- Carries the upright spindle on which a robot's camera head turns.
- It stands on a flat 5 mm plate with a 29.5 mm hole; plate top and spindle axis are the datum. Four M4 screws come up through the plate on a circle of 57 mm, and two 4 mm dowels sit on the same circle, in line fore and aft.
- A worm on the same plate drives the spindle, so the axis must return to its place after service.
- Spindle: 20 mm, in two 6804 bearings (20 × 32 × 7), then 25 mm for a 25 × 40 × 7 shaft seal. Its flange starts 40 mm up.
- Spacers of 15 mm go between the bearings.
- Load: a push of 120 N, 126 mm up.
- Rain above, dry below. 12 a year.

Two bearings must share one axis, so both seats are bored from the lower end in a single chucking. The housing is turned from aluminium bar: a body 46 mm across and 39 high, which clears the spindle's flange by 1 mm, on a foot 68 mm across.

The 32 mm bore runs 29 mm deep to a shoulder. That equals bearing, spacer and bearing, and the plate's smaller hole closes it from below, so the outer rings need no circlip. The bearings' middles end up 22 mm apart. A push of 120 N then loads the upper one with 120 × 122.5 / 22 = 670 N, well within a 6804.

The other chucking cuts the 40 mm seat for the seal at the top, where rain would come in; 3 mm of wall remain round it.

The foot is 6 mm thick, enough thread for M4. Two holes reamed to 3.98 mm grip the dowels, which bring the axis back to the worm.

CAD program (build123d, mm):

```python
"""Pan housing."""

import math
from build123d import *

X, Y, Z = Vector(1, 0, 0), Vector(0, 1, 0), Vector(0, 0, 1)
CUT = Mode.SUBTRACT
LEAD_IN = 0.5
DOWEL_TIGHT = 3.98


def ring_of(pcd, count=4, start=45):
    return [(pcd / 2 * math.cos(math.radians(start + 360 * k / count)), pcd / 2 * math.sin(math.radians(start + 360 * k / count))) for k in range(count)]


BIG_SEAL = (25, 40, 7)
HEAD_BEARING = (20, 32, 7, 23.8)
PAN_BEARINGS_AT, PAN_SEAL_AT = (0, 22), 31.5  # above the head plate
PAN_HOUSING, PAN_HOUSING_FLANGE, PAN_HOUSING_SCREWS, PAN_HOUSING_DOWELS = (46, 39), (68, 6), ring_of(57), ring_of(57, 2, 90)
CHEEK_BORE = 28.5


def facing(point, way=Z, x=None):
    """The place at point whose z points along way."""
    return Location(Plane(origin=tuple(point), z_dir=way, x_dir=x or (Y if abs(Vector(way).X) > 0.9 else X)))


def pegs(points, way, d, length, mode=Mode.ADD):
    with Locations(*[facing(p, way) for p in points]):
        Cylinder(d / 2, length, align=(Align.CENTER, Align.CENTER, Align.MIN), mode=mode)


def holes(points, way, d, depth):
    pegs(points, way, d, depth, CUT)


def level(points, z):
    return [(x, y, z) for x, y in points]


def outline(points, radius=0, inset=0):
    with BuildSketch() as sketch:
        with BuildLine():
            Polyline(*points, close=True)
        make_face()
        if inset:
            offset(amount=-inset, kind=Kind.INTERSECTION)
        if radius:
            fillet(sketch.vertices(), radius)
    return sketch.sketch


def turned(profile, mode=Mode.ADD):
    """Revolves a list of (diameter, z) about z."""
    revolve(Plane.XZ * outline([(d / 2, z) for d, z in profile]), Axis.Z, mode=mode)


def stepped(steps, start):
    """The outside of a shaft as (diameter, z), from (diameter, end) of each step. Each step has its lead-in."""
    points = []
    for k, (d, end) in enumerate(steps):
        rises, falls = k == 0 or d > steps[k - 1][0], k == len(steps) - 1 or d > steps[k + 1][0]
        points += [(d - 2 * LEAD_IN, start), (d, start + LEAD_IN)] if rises else [(d, start)]
        points += [(d, end - LEAD_IN), (d - 2 * LEAD_IN, end)] if falls else [(d, end)]
        start = end
    return points


PAN_HOUSING_OUTSIDE = stepped([PAN_HOUSING_FLANGE, PAN_HOUSING], 0)
PAN_SHOULDER = PAN_BEARINGS_AT[1] + HEAD_BEARING[2]

bore, seal, top = HEAD_BEARING[1], BIG_SEAL[1], PAN_HOUSING[1]
with BuildPart() as housing:
    turned([(bore + 2 * LEAD_IN, 0), *PAN_HOUSING_OUTSIDE, (seal + 2 * LEAD_IN, top), (seal, top - LEAD_IN), (seal, PAN_SEAL_AT), (CHEEK_BORE, PAN_SEAL_AT), (CHEEK_BORE, PAN_SHOULDER), (bore, PAN_SHOULDER), (bore, LEAD_IN)])
    holes(level(PAN_HOUSING_SCREWS, 0), Z, 4, PAN_HOUSING_FLANGE[1])
    holes(level(PAN_HOUSING_DOWELS, 0), Z, DOWEL_TIGHT, PAN_HOUSING_FLANGE[1])

result = housing.part
```
